A lever on the right side of an oven door works its latch. This part joins the lever's hub to its grip.
- Datum: the hub's pivot axis, square to the door's side, with the handle hanging down.
- The hub is 31.75 mm in diameter and of stainless steel. It has a slot 12.8 mm wide and 3 mm deep in its lower side, centred 22.7 mm out from the door.
- The grip is 30 mm in diameter and 65 mm long, and starts 65 mm below the pivot. It has a 1/2-13 UNC thread, 33 mm deep, in its upper end.
- Fingers need at least 25 mm between grip and door.
- Latching takes about 70 N at the grip. The worst pull is 250 N at its middle, 97 mm from the pivot.
- Raised by 90°, the handle rests against an 8 mm pin, 40 mm from the pivot.
- Room air, wiped with cleaning agents.
- 60 a year.

A straight rod would leave only 8 mm between grip and door. Two bends of 45° carry this one 21.3 mm outward, which makes it 29 mm.

The rod is 12.7 mm thick. It fills the hub's slot, where it is welded, and takes the grip's thread without being turned down. The worst section is at the hub's edge: 250 × 82 / 201 = 102 N/mm², about half the yield of 304. A 10 mm rod would see 209 N/mm² there, about its yield.

The bends have a radius of 20 mm on the centreline. The lower one ends just above the thread, which is 30 mm long, so the die runs on straight bar. About 29 mm of the thread sits in the grip. Both ends have a 0.5 mm chamfer.

Bending a bar needs no tool of its own at 60 a year, and leaves no joint between hub and grip. 304 needs no coating, which hands and the stop pin would wear through.

The model, in OpenSCAD:

```openscad
// Handle rod. The pivot's axis is z, which points away from the door; z = 0 lies 9.68 mm out from the door's side. Down is -y.

$fn = 96;

T_GAP = 0.15;  // between the latch plate and the handle
EDGE = 0.5;
WIDTH = 880;
SIDE_X = WIDTH / 2;
LATCH_PLATE_T = 9.53;
HOOK_T = 6.35;
HUB_D = 31.75;
HUB_L = 13.35;
ROD_D = 12.7;
GRIP_X = 484;
GRIP_DROP = 65;
ROD_SEAT = 3;
ROD_BEND = 20;
ROD_THREAD = 30;
HANDLE_X = SIDE_X + LATCH_PLATE_T + T_GAP;

near = HOOK_T + HUB_L / 2;
far = GRIP_X - HANDLE_X;

// The rod runs towards -y, with two 45 degree bends between near and far.
top_y = ROD_SEAT - HUB_D / 2;
near_y = -34;
far_y = near - far + near_y;
low_y = 1 - GRIP_DROP - ROD_THREAD;
bend_angle = 45;
leg = ROD_BEND * tan(bend_angle / 2);
steps = ceil($fn * bend_angle / 360);

// Sections along the rod: [y, z, slope, radius]
sections = concat(
    [
        [top_y, near, 0, ROD_D / 2 - EDGE],
        [top_y - EDGE, near, 0, ROD_D / 2]
    ],
    [for (k = [0 : steps]) let (a = bend_angle * k / steps)
        [near_y + leg - ROD_BEND * sin(a), near + ROD_BEND * (1 - cos(a)), a, ROD_D / 2]],
    [for (k = [0 : steps]) let (a = bend_angle * (1 - k / steps))
        [far_y - leg + ROD_BEND * sin(a), far - ROD_BEND * (1 - cos(a)), a, ROD_D / 2]],
    [
        [low_y + EDGE, far, 0, ROD_D / 2],
        [low_y, far, 0, ROD_D / 2 - EDGE]
    ]
);

// Skins a row of round sections.
module bent(sections) {
    n = $fn;
    last = len(sections) - 1;
    points = [for (s = sections, i = [0 : n - 1]) let (t = 360 * i / n)
        [s[3] * cos(t), s[0] + s[3] * sin(t) * sin(s[2]), s[1] + s[3] * sin(t) * cos(s[2])]];
    sides = [for (k = [0 : last - 1], i = [0 : n - 1])
        let (j = (i + 1) % n, a = k * n, b = a + n)
        each [[a + i, b + i, b + j], [a + i, b + j, a + j]]];
    ends = [
        [for (i = [0 : n - 1]) i],
        [for (i = [n - 1 : -1 : 0]) last * n + i]
    ];
    polyhedron(points, concat(sides, ends), convexity = 4);
}

bent(sections);  // 1/2-13 UNC on its lower end
```
